On the flat rear face of a planet carrier lie the ends of three 4 mm pins (radius 11.25 mm, at 0°, 120° and 240°, sunk 0.1 mm) and, flush in the middle, a ball bearing with an outer ring of 11.2 to 13 mm diameter. One part has to keep all four from moving rearward. Three M2 threads for cap screws are ready in the carrier at radius 8.7 mm, at 60°, 180° and 300°. A 10 mm rotor boss passes through the centre and turns at up to 1,560 rpm against the carrier; the rotor's web sweeps 3.75 mm behind the face. Boss and web are one hub, pressed onto the rotor's shaft after the bearing and this part are on it; the screws are then driven through three 15 mm windows in the web, at radius 14 mm and 120° apart. The load is the weight of a 70 g rotor with its shocks. Quantity: 1,500 a year.

Everything to be held lies in one plane, so a flat washer does the job. It is laser cut from 1 mm stainless 304 and tumbled to take off the burr.

The outside is 27 mm. The pins reach out to radius 13.25 mm, so the plate covers them fully, and a pin that works loose can move only 0.1 mm.

The bore is 10.6 mm. It clears the turning boss by 0.3 mm all round and still overlaps the bearing's outer ring over its full width.

Thickness is limited by the rotor's web. With 1 mm of plate and 2 mm of screw head, 0.75 mm stays free. Three 2.2 mm holes match the threads. When their screws are undone, the bearing is free to slide out with the rotor.

CAD program (OpenSCAD, mm):

```openscad
// Retainer. It shuts in the rotor's bearing and the planets' pins.

$fn = 96;

PLANETS = 3;
RETAINER_R = 13.5;
RETAINER_BORE_R = 5.3;
RETAINER_T = 1;
RETAINER_SCREW_R = 8.7;
RETAINER_HOLE_D = 2.2;

linear_extrude(RETAINER_T)
    difference() {
        circle(RETAINER_R);
        circle(RETAINER_BORE_R);
        for (k = [0 : PLANETS - 1])
            rotate(180 / PLANETS + 360 * k / PLANETS)
                translate([RETAINER_SCREW_R, 0])
                    circle(d = RETAINER_HOLE_D);
    }
```
